Each channel of a twelve-channel pipette, at 9 mm pitch, needs a part that carries a disposable tip and is also the cylinder for a 5.05 mm piston. Heights count from its lower end: tips need a taper 4.75 mm across at the end, widening 0.07 mm per mm, and seat 7 mm deep; the housing has a 5.9 mm hole up to a floor at 15.7 mm, where a 5.5 × 1 mm O-ring lies, and ribs with 7.56 mm holes at 18.5 to 20.1 and 34.5 to 36.1 mm. The piston comes down to 19.5 mm through a fixed 5 × 1 mm O-ring at 39.8 mm, loaded from above by a 6.84 mm support ring, a 6.5 mm spring of 1.4 N and a cover ring with two barbs, 2.4 mm wide and 7.8 mm across, that catch at 47.7 mm; a moving bar comes down to 49.5 mm. Mounting tips can push one part up with 60 N, sample vapour and 121 °C steam reach it, and 240,000 are needed a year.

One moulding does both jobs, so there is no joint to leak between tip and cylinder. PVDF bears steam, ethanol and vapour, and is tough enough for the cover ring's snap.

- **Flange:** 8.5 mm across, from 16.5 to 18.5 mm. The O-ring below, squeezed by 0.2 mm, holds it against the first rib, which sets the height. A 60 N push bears on 6.6 mm², or 9 MPa.
- **Seal seat:** a 45° cone at the O-ring. It turns the spring's push inward onto the piston, so the seal follows wear.
- **Cylinder:** the bore widens from 5.2 to 5.6 mm. The piston doesn't touch it, so it can have mould draft.
- **Top:** 8.8 mm across, which leaves 0.2 mm to the next cone and about 0.8 mm of wall round the spring. Two windows, 2.8 mm wide, catch the barbs.

The taper is formed in one solid piece of steel, because a parting line there would leak past the tip. At 240,000 a year a multi-cavity tool pays.

The model, in build123d:

```python
"""Tip cone."""

from math import sqrt
from build123d import *

CUT = Mode.SUBTRACT
PISTON_D = 5.05
CONE_D, CONE_TAPER = 4.75, 0.07  # tip cone 200, held to 0.04 either way with a ring gauge
FLANGE_Z, FLANGE_H, FLANGE_R, BARREL_R = 16.5, 2, 4.25, 3.7
CORD = 1
SEAL_SQUEEZE = 0.11
SEAL_Z = 39.8
CATCH_Z = 47.7
CONE_TOP = 48.8
SEAL_HALF, SEAL_BORE_R = CORD * (1 - SEAL_SQUEEZE) / 2, 3.52
HOUSING_Z = 14


def turned(*points):
    """A solid of revolution through (radius, height) points."""
    with BuildPart() as solid:
        with BuildSketch(Plane.XZ):
            Polygon(*points, align=None)
        revolve()
    return solid.part


def block(x, y, z):
    """A box between two limits on each axis; a single number stands for minus and plus."""
    spans = [sorted(v) if isinstance(v, tuple) else (-v, v) for v in (x, y, z)]
    return Solid.make_box(*(b - a for a, b in spans), Plane(tuple(a for a, _ in spans)))


def rim_near(solid, radius, z):
    """The circular edge that passes nearest to a (radius, height) point."""
    return solid.edges().filter_by(GeomType.CIRCLE).sort_by_distance((radius, 0, z))[0]


def cone_bore():
    """Air passage, cylinder, seal seat and spring room. The 45 degree seat turns the spring's force onto the piston"""
    apex = SEAL_Z - PISTON_D / 2 - SEAL_HALF * (1 + sqrt(2))
    return turned((0, 0), (0.8, 0), (1.3, 17), (2.6, 18.8), *[(r, apex + r) for r in (2.8, SEAL_BORE_R)], (3.6, CONE_TOP), (0, CONE_TOP))


shank_r, flange_top = (CONE_D + CONE_TAPER * HOUSING_Z) / 2, FLANGE_Z + FLANGE_H
with BuildPart() as cone:
    add(turned((0, 0), (CONE_D / 2, 0), (shank_r, HOUSING_Z), (shank_r, FLANGE_Z), (FLANGE_R, FLANGE_Z),
               (FLANGE_R, flange_top - 0.2), (FLANGE_R - 0.2, flange_top), (BARREL_R, flange_top), (BARREL_R, SEAL_Z - 3),
               (4.4, SEAL_Z - 1.5), (4.4, CONE_TOP), (0, CONE_TOP)))
    fillet([cone.edges().sort_by(Axis.Z)[0], rim_near(cone, shank_r, FLANGE_Z)], 0.3)  # the end, and the shank's root
    add(cone_bore(), mode=CUT)
    add(block(1.4, 5, (CATCH_Z - 1.6, CATCH_Z)), mode=CUT)  # windows for the cover ring

result = cone.part
```
